Ten leads and an air tube, up to 4.5 mm thick, cross a robot's shoulder through a hollow aluminium trunnion. The arm swings 230° about it, so they slide and bend over its edges all day. The bare metal would wear their jackets.

Design the piece that protects them. Depths count inward from the trunnion's outer face.
- Trunnion: bore 74, 27 mm deep, with a 2 mm × 45° chamfer at the outer face.
- A flat plate lies on the outer face and reaches to within 38 mm of the axis, so nothing may stand proud there.
- An electrician reaches through to the motor's plugs; keep the opening as wide as possible.
- It must stay put without screws.
- Dry, clean air; 400 needed a year.

The leads need a smooth, slippery lining, and the electrician's hand needs the width. PA6 slides well against cable jackets, and 400 a year can be turned from tube without a mould.

The wall is just under 1 mm, which leaves a 72 mm opening in the 74 mm bore. The outside is 73.9 mm, so there is a thin film of adhesive all round and no screw or clip takes up room.

The edges do the real work. At the outer end the bush flares to 76.9 mm and lies in the trunnion's chamfer, flush with the face, so the plate still sits flat. Its own mouth is chamfered 1.2 mm. At the inner end it stands 0.8 mm beyond the metal with a 0.5 mm chamfer, so a lead that turns off sideways meets nylon first.

The part in build123d (millimetres):

```python
"""J2 cable bush."""

import math
from typing import NamedTuple
from build123d import *

STOCK = 2  # machining stock on cast faces and in cored bores
LEAD_IN = 0.5  # chamfer at the mouth of a bored seat
GLUE = 0.05  # play of a bonded seat
PITCH = {3: 0.5, 4: 0.7, 5: 0.8, 6: 1, 10: 1.5, 13.16: 1.337}
CHEEK_IN = 50
CHEEK_WALL = 8
HUB_X = 46


class Bearing(NamedTuple):
    d: float
    od: float
    b: float


class CupSet(NamedTuple):
    """A strain wave component set with the parts that carry it. z = 0 is the circular spline's face on the motor's side."""
    od: float
    w: float
    pcd: float
    screw: int
    length: float
    pd: float
    boss: float
    boss_bore: float
    boss_pcd: float
    hub: tuple  # the wave generator's hub: diameter, height above the spline
    key: tuple  # width, length, depth in the shaft
    bearing: Bearing  # crossed roller
    seal: Bearing
    out: tuple  # the torque plate's screws and pins in the hub: circle and size; its pilot, its thickness, the dowels in its foot
    support: Bearing  # on the other side of the joint
    trunnion: tuple  # bore, pilot, flange, bolt circle
    v_ring: float
    n: int = 12

    @property
    def case_d(self):
        return self.od + 2 * CASE_SKIRT

    @property
    def left_v_ring(self):
        return self.support.od + 6

    @property
    def boss_t(self):
        return round(0.084 * self.pd, 1)

    @property
    def boss_z(self):
        return self.length - self.hub[1]

    @property
    def bearing_z(self):
        return self.boss_z + HUB_FLANGE

    @property
    def case_z(self):
        return self.bearing_z + self.bearing.b

    @property
    def plate_z(self):
        return self.case_z + self.seal.b + 2


HUB_FLANGE = 4
TRUNNION_FLANGE = 5
CASE_SKIRT = 1.5
BUSH_WALL = 1  # of the bushes that line the trunnions
J2_SET = CupSet(110, 14, 100, 5, 44, 81.28, 52, 26, 40, (31.4, 6.2), (5, 16, 3), Bearing(50, 80, 13), Bearing(58, 72, 7), (36, 6, 24, 8, 8),
                Bearing(80, 100, 10), (74, 85, 108, 98), v_ring=123)
SLOT_PLAY = (1, 0.02)  # of a dowel that only clocks a piece, along and across its slot
ABOVE = (Align.CENTER, Align.CENTER, Align.MIN)


class Facing(NamedTuple):
    """A rectangle of stock that is milled away down to its place."""
    place: Location
    size: tuple
    depth: float = 2 * STOCK


class ShimSeat(NamedTuple):
    """A shallow slot with round ends, milled along a rib. Its place lies on the face, with its x along the rib."""
    place: Location
    size: tuple
    depth: float


class PinSlot(NamedTuple):
    """Takes a dowel of diameter d. Its place lies on the face, with its x in line with the pilot or the dowel that locates the piece."""
    place: Location
    d: float
    depth: float

    @property
    def size(self):
        return self.d + sum(SLOT_PLAY), self.d + SLOT_PLAY[1]


def tap_drill(d):
    return round(d - PITCH[d], 1)


def cut_holes(holes):
    """Cuts a table of holes and faced places from the part that is being built."""
    for h in holes:
        if isinstance(h, Facing):
            with Locations(h.place):
                Box(*h.size, h.depth, align=ABOVE, mode=Mode.SUBTRACT)
            continue
        if isinstance(h, (PinSlot, ShimSeat)):
            length, width = h.size
            add(prism(h.place, band([(side * (length - width) / 2, 0, width / 2) for side in (-1, 1)]), -h.depth, 0.5), mode=Mode.SUBTRACT)
            continue
        r = h.d / 2
        profile = {"tap": lambda: [(r, 0.5), (r, -h.depth), (tap_drill(h.d) / 2, -h.depth), (tap_drill(h.d) / 2, -h.depth - 3 * PITCH[h.d])],
                   "fit": lambda: [(r + LEAD_IN, 0.5), (r + LEAD_IN, 0), (r, -LEAD_IN), (r, -h.depth)],
                   "sink": lambda: [(r, 0.5), (r, 0), (r - h.depth, -h.depth)],
                   "face": lambda: [(r, h.depth), (r, 0)],
                   "groove": lambda: [(r, 0), (r, -h.depth)],
                   "collar": lambda: [(r + 8, h.depth), (r + 8, 0)]}.get(h.kind, lambda: [(r, 0.5), (r, -h.depth)])()
        core = r if h.kind == "collar" else 0
        with Locations(*h.places):
            add(spun([(core, profile[0][1]), *profile, (core, profile[-1][1])]), mode=Mode.SUBTRACT)


def spun(profile):
    """The solid that a closed (r, z) profile sweeps about z."""
    return Solid.revolve(Face(Wire.make_polygon([(r, 0, z) for r, z in profile])), 360, Axis.Z)


def band(discs, inset=0):
    """The outline that a band takes round discs (u, v, radius), listed anticlockwise; toward a disc without radius it is bowed out."""
    discs = [(Vector(u, v), r and r - inset) for u, v, r in discs]
    pairs = list(zip(discs, discs[1:] + discs[:1]))
    normals = [(b - a).normalized().rotate(Axis.Z, -math.degrees(math.acos((r - s) / (b - a).length))) for (a, r), (b, s) in pairs]
    edges = []
    for ((a, r), (b, s)), before, after in zip(pairs, normals[-1:] + normals, normals):
        turn = math.degrees(math.atan2(before.cross(after).Z, before.dot(after))) % 360
        if not r:
            edges.append(Edge.make_tangent_arc(edges[-1] @ 1, edges[-1] % 1, b + after * s))
            continue
        edges.append(Edge.make_three_point_arc(a + before * r, a + before.rotate(Axis.Z, turn / 2) * r, a + after * r))
        if s:
            edges.append(Edge.make_line(a + after * r, b + after * s))
    return Wire(edges)


def prism(frame, outline, z0, z1):
    return Solid.extrude(Face(outline), (0, 0, z1 - z0)).moved(frame * Pos(0, 0, z0))


def joint_bush_profile(s):
    """Lines a trunnion and covers both its edges. z = 0 lies 5 mm inward of the trunnion's outer face, and z points outward."""
    r, low, top = (s.trunnion[0] - 2 * GLUE) / 2, HUB_X - CHEEK_IN - CHEEK_WALL - s.support.b - 0.8, TRUNNION_FLANGE
    bore = s.trunnion[0] / 2 - BUSH_WALL
    return [(bore, low + 0.5), (bore + 0.5, low), (r - 0.2, low), (r, low + 0.2), (r, top - 2), (r + 1.5, top - 0.5), (r + 1.5, top - 0.2), (r + 1.3, top),
            (bore + 1.2, top), (bore, top - 1.2)]


s = J2_SET
profile = joint_bush_profile(s)
holes = ()

with BuildPart() as piece:
    with BuildSketch(Plane.XZ):
        with BuildLine():
            Polyline(*profile, close=True)
        make_face()
    revolve(axis=Axis.Z)
    cut_holes(holes)

result = piece.part
```
